A 10 x 4 mm ball bearing slides sideways into a groove in a printed arm, and this piece must shut it in and stop its outer ring turning or rattling. Distances are from the bearing's centre, outward along the groove. The groove is 10 mm wide, flaring to 11 mm at the arm's edge, 13.5 mm out, and 4.4 mm across in the axial direction. A recess 22.6 x 5.8 mm has its floor 8.4 mm out; its middle lies 3.9 mm axially from the bearing's mid-plane. Two 1.7 mm pilots, 8 mm deep, stand 8.5 mm each side of the groove's middle for 2.2 x 9.5 mm tapping screws with 1.8 mm heads. Nothing may stand proud of the arm. The bearing can push outward with 25 N when the fan it carries is knocked. Twenty are used a year, indoors.

The screws and the bearing lie in different planes, so the piece is a bar with an offset tongue. The bar is 22 x 5.4 x 3 mm. With the 1.8 mm screw heads on top it ends 13.4 mm from the bearing's centre, just inside the arm's edge.

The tongue is 9.7 mm wide and 4 mm thick, and runs down the groove. Its end is hollowed to the bearing's 5 mm radius and touches the outer ring over about 95° of arc, so the clamping force is spread.

The lengths are set so that the tongue meets the bearing while the bar is still 0.2 mm off the recess floor. The screws therefore clamp the ring and not just the bar. Each screw carries about 12 N of the 25 N push, plus 18 N of prying, since the tongue stands 3.9 mm to one side and the bar heels on its far edge, 2.7 mm beyond the screws: 25 x 6.6 / 2.7 = 61 N on the two, or about 31 N each. With 6.3 mm of thread in the arm, some 43 mm² of plastic in shear, that is under 1 MPa, so they hold.

It is printed solid in PLA, with the bar's outer face on the bed and the tongue upward, so it needs no supports.

The part in OpenSCAD (millimetres):

```openscad
// Bearing keeper. A bar on z = 0 with a tongue that reaches down the arm's groove and clamps the bearing.
//
// z runs outward along the groove, and the bearing's centre is at y = -3.9, z = -8.6. Turn the piece over to print it.

$fn = 96;
eps = 0.01;

M2_HOLE = 2.4;
FIT = 0.3;  // the tongue is this much narrower than the bearing, over its whole width
WASHER_T = 0.5;
SPACER_L = 3;
BOSS_H = 5.5;
BOSS_GAP = 1;
BEARING_D = 10;
BEARING_W = 4;
BEARING_DEEP = WASHER_T + SPACER_L - BOSS_GAP;
KEEPER_L = 22;
KEEPER_W = 5.4;
KEEPER_T = 3;
KEEPER_SCREW = 8.5;
KEEPER_SEAT = 8.4;
KEEPER_GAP = 0.2;

axis = -KEEPER_SEAT - KEEPER_GAP;
middle = BOSS_H + KEEPER_GAP + KEEPER_W / 2 - BEARING_DEEP - BEARING_W / 2;

module bar() {
    difference() {
        translate([-KEEPER_L / 2, -KEEPER_W / 2, 0])
            cube([KEEPER_L, KEEPER_W, KEEPER_T]);
        for (i = [-1, 1])
            translate([i * KEEPER_SCREW, 0, -eps])
                cylinder(d = M2_HOLE, h = KEEPER_T + 2 * eps);
    }
}

module tongue() {
    width = BEARING_D - FIT;
    bottom = axis + BEARING_D / 3;
    translate([0, -middle, 0])
        rotate([90, 0, 0])
            linear_extrude(height = BEARING_W, center = true)
                difference() {
                    translate([-width / 2, bottom])
                        square([width, KEEPER_T - bottom]);
                    translate([0, axis])
                        circle(d = BEARING_D);
                }
}

union() {
    bar();
    tongue();
}
```
